Climbers on a fixed ladder need a cage behind their backs, and this is one of its rings. The ladder's stiles are 50.8 mm square tubes, 750 mm between centres, and the ring joins their front faces. Five vertical flat bars, 44.45 x 6.35 mm, will be fixed inside the rings, which repeat every 510 mm up the ladder. Inside the bars a climber is to have at least 660 mm of width and 500 mm of depth from the stiles' faces. The ring must bear a person leaning back, without sharp edges toward the climber, in a dry hall. Eighty are made a year.

Flat bar is enough for a ring that the vertical bars tie to its neighbours. I use S235, 38.1 x 6.35 mm, standing on edge so that its wide face is toward the climber and the bars lie against it.

The bar is rolled to a half circle of 375 mm middle radius, half the stiles' spacing, so both ends meet the stiles on their centre lines. Two straight legs of 280 mm bring the curve far enough back. Inside the bars this leaves 731 mm of width and about 645 mm of depth. From the rungs' centre lines that is about 670 mm, and from their fronts 658 mm, against the 650 mm in ISO 14122-4. Legs of 205 mm would do for the 500 mm from the stiles' faces, but they would leave only 583 mm from the rungs' fronts, 67 mm short of the standard.

One bar of about 1,740 mm (π x 375 + 2 x 280) makes the whole hoop, with no joint in the curve. Its square-cut ends are welded to the stiles, and it is painted with the ladder.

The part in CadQuery (millimetres):

```python
"""Cage hoop."""

import cadquery as cq

LADDER_W = 750
HOOP_W, HOOP_H = 6.35, 38.1
HOOP_LEG = 280  # leaves at least 650 between the rungs' fronts and the vertical bars

r_out = (LADDER_W + HOOP_W) / 2
r_in = (LADDER_W - HOOP_W) / 2

result = (
    cq.Workplane("XY")
    .moveTo(0, r_out)
    .lineTo(-HOOP_LEG, r_out)
    .threePointArc((-HOOP_LEG - r_out, 0), (-HOOP_LEG, -r_out))
    .lineTo(0, -r_out)
    .lineTo(0, -r_in)
    .lineTo(-HOOP_LEG, -r_in)
    .threePointArc((-HOOP_LEG - r_in, 0), (-HOOP_LEG, r_in))
    .lineTo(0, r_in)
    .close()
    .extrude(HOOP_H / 2, both=True)
)
```
